A distance-measuring arm hinges on this block, on the rear of a pipe crawler's deck. The datum is the hinge pin's axis, 9 mm above the deck (x sideways, y forward, z up). The pin is 7.96 mm, for an 8 mm bore, and turns with the arm. The arm is a sheet channel with cheeks inside x = ±45.5, its top's underside at z = 8.5 when level, and its front edge at y = 13, save for a notch between x = ±20 that runs back to y = −10.5. It must stop when level and at 53° up.

Two torsion springs of 2.2 mm wire, 16.2 mm across, lie round the pin between x = 16 and 37 on each side. Each has a fixed leg pointing forward at x = ±17, z = 7. A 6 mm locking pin enters from the right at y = −20.5, z = −2.2. The deck has M4 threads at x = ±34, y = 25, and ends at y = 10; what reaches further back overhangs it. A caught wheel pulls the arm with up to 115 N, in wet grit. Sixty a year.

Pin, springs, both stops and the locking pin all have to agree in position, so one milled block of 6061, anodised, holds them all.

It is a frame with two windows, each 26 mm wide, where the spring coils hang free. Two 7 mm ears and a 24 mm tongue between the windows carry the pin at three places. The ears end at x = ±45, which leaves the arm 0.5 mm a side.

The stops cost no extra parts. A rear bar, its top at z = 8.5, meets the level arm. A low ledge in front, at z = −5.3, meets the arm's front edge at 53°: 8.5 × cos 53° − 13 × sin 53°.

The front body is 15.8 mm long and holds the spring legs in 2.3 mm holes. It also takes two counterbored M4 screws. The locking pin's 6.1 mm hole goes through the right ear only.

The part in build123d (millimetres):

```python
"""Hinge block. A frame with a window for each spring. Two ears and the tongue carry the pin; the rear bar is the arm's lower stop, the ledge its upper stop."""

import math
from build123d import *

RIGHT = (1, 0, 0)
FORWARD = (0, 1, 0)
UP = (0, 0, 1)
SIDES = (1, -1)
HANGING = (Align.CENTER, Align.CENTER, Align.MAX)
CLEARANCE = {3: 3.4, 4: 4.5, 5: 5.5, 6: 6.6, 8: 9}
PIN_D = 8


def sind(angle):
    return math.sin(math.radians(angle))


def cosd(angle):
    return math.cos(math.radians(angle))


CRADLE_Z = 194
CRADLE_H = 72
DECK_T = 6
DECK_Z = CRADLE_Z + CRADLE_H
DECK_TOP = DECK_Z + DECK_T
ARM_PIVOT, ARM_TILT, ARM_RANGE = (0, -31, DECK_TOP + 9), 8, 45
ARM_HALF = 47.5
ARM_T = 2
ARM_TOP = 10.5
ARM_FRONT = 13
STOW_D = 6
STOW_AT = (-20, -5)
BLOCK_REAR, BLOCK_FRONT, BLOCK_TOP, TONGUE_HALF, BLOCK_LEDGE = 17.2, 33, 10, 12, (43, 10.5)
FRAME_HALF, FRAME_REAR, FRAME_BAR, FRAME_EAR, FRAME_NOSE = 45, -40, 13, 7, 7
BLOCK_HOLES, BLOCK_DOTS, BLOCK_DOT_D = [(side * 34, 25) for side in SIDES], [(0, 21), (0, 27)], 2
ARM_STOP_Z = (ARM_TOP - ARM_T) * cosd(ARM_TILT + ARM_RANGE) - ARM_FRONT * sind(ARM_TILT + ARM_RANGE)
COIL_WIRE = 2.2
COIL_R = 7
COIL_X = 17


def facing(point, way, across=None):
    """A place whose z points along way."""
    return Plane(origin=tuple(point), z_dir=tuple(way), x_dir=across).location


def level(points, z):
    return [(x, y, z) for x, y in points]


def holes(points, way, d, depth):
    """Flat holes into the face that looks along way."""
    with Locations(*[facing(point, way) for point in points]):
        Cylinder(d / 2, depth, align=HANGING, mode=Mode.SUBTRACT)


def block(x, y, z, mode=Mode.ADD):
    with Locations((min(x), min(y), min(z))):
        Box(abs(x[1] - x[0]), abs(y[1] - y[0]), abs(z[1] - z[0]), align=Align.MIN, mode=mode)


def panel(half, y0, y1, radius=0, mode=Mode.ADD):
    """A rectangle in a sketch, symmetric about its y axis."""
    with Locations((0, (y0 + y1) / 2)):
        if radius:
            RectangleRounded(2 * half, y1 - y0, radius, mode=mode)
        else:
            Rectangle(2 * half, y1 - y0, mode=mode)


def mirrored(points):
    """A closed outline from its right half."""
    return [*points, *[(-x, y) for x, y in reversed(points)]]


def outline(points, plane=Plane.XY, rounds=()):
    """A sketch through points; rounds pairs a radius with the corners that take it."""
    with BuildSketch() as sketch:
        with BuildLine():
            Polyline(*points, close=True)
        make_face()
        for radius, corners in rounds:
            fillet([v for v in sketch.vertices() if any(math.dist((v.X, v.Y), c) < 0.01 for c in corners)], radius)
    return plane * sketch.sketch


def prism(sketch, length, way=UP, mode=Mode.ADD):
    extrude(sketch, length, dir=way, mode=mode)


FRAME_WINDOW = FRAME_HALF - FRAME_EAR - TONGUE_HALF

low, bar, (ledge_x, ledge_y) = DECK_TOP - ARM_PIVOT[2], FRAME_REAR + FRAME_BAR, BLOCK_LEDGE
body = [(ARM_HALF, BLOCK_REAR), (ARM_HALF, BLOCK_FRONT)]
foot = mirrored([(FRAME_HALF, FRAME_REAR), (FRAME_HALF, FRAME_NOSE), (ledge_x, ledge_y), (ledge_x, BLOCK_REAR), *body])
tee = mirrored([(ledge_x, FRAME_REAR), (ledge_x, bar), (TONGUE_HALF, bar), (TONGUE_HALF, BLOCK_REAR), *body])
ear = [(FRAME_NOSE, FRAME_NOSE), (FRAME_REAR, FRAME_NOSE), (FRAME_REAR, low), (FRAME_NOSE, low)]
stow = (Rot(-ARM_TILT, 0, 0) * Pos(FRAME_HALF, *STOW_AT)).position
with BuildPart() as hinge:
    prism(outline(foot, Plane.XY.offset(low), [(3.2, mirrored(foot[2:4]))]), ARM_STOP_Z - low)
    extrude(outline(ear, Plane.YZ, [(FRAME_NOSE, ear[:1])]), FRAME_HALF, both=True)
    with BuildSketch(Plane.XY.offset(low)):
        with Locations(*[(side * (TONGUE_HALF + FRAME_WINDOW / 2), 0) for side in SIDES]):
            panel(FRAME_WINDOW / 2, bar, ledge_y, 3.2)
    extrude(amount=BLOCK_TOP - low, mode=Mode.SUBTRACT)
    prism(outline(tee, Plane.XY.offset(low), [(3.2, mirrored(tee[2:4]))]), ARM_TOP - ARM_T - low)
    block((-ARM_HALF, ARM_HALF), (BLOCK_REAR, BLOCK_FRONT), (low, BLOCK_TOP))
    holes([(FRAME_HALF, 0, 0)], RIGHT, PIN_D, 2 * FRAME_HALF)
    holes([stow], RIGHT, STOW_D + 0.1, FRAME_EAR)
    holes([(side * COIL_X, BLOCK_FRONT, COIL_R) for side in SIDES], FORWARD, COIL_WIRE + 0.1, BLOCK_FRONT - BLOCK_REAR)
    holes(level(BLOCK_HOLES, BLOCK_TOP), UP, CLEARANCE[4], BLOCK_TOP - low)
    holes(level(BLOCK_HOLES, BLOCK_TOP), UP, 8, 4.5)
    holes(level(BLOCK_DOTS, BLOCK_TOP), UP, BLOCK_DOT_D, 3)

result = hinge.part
```
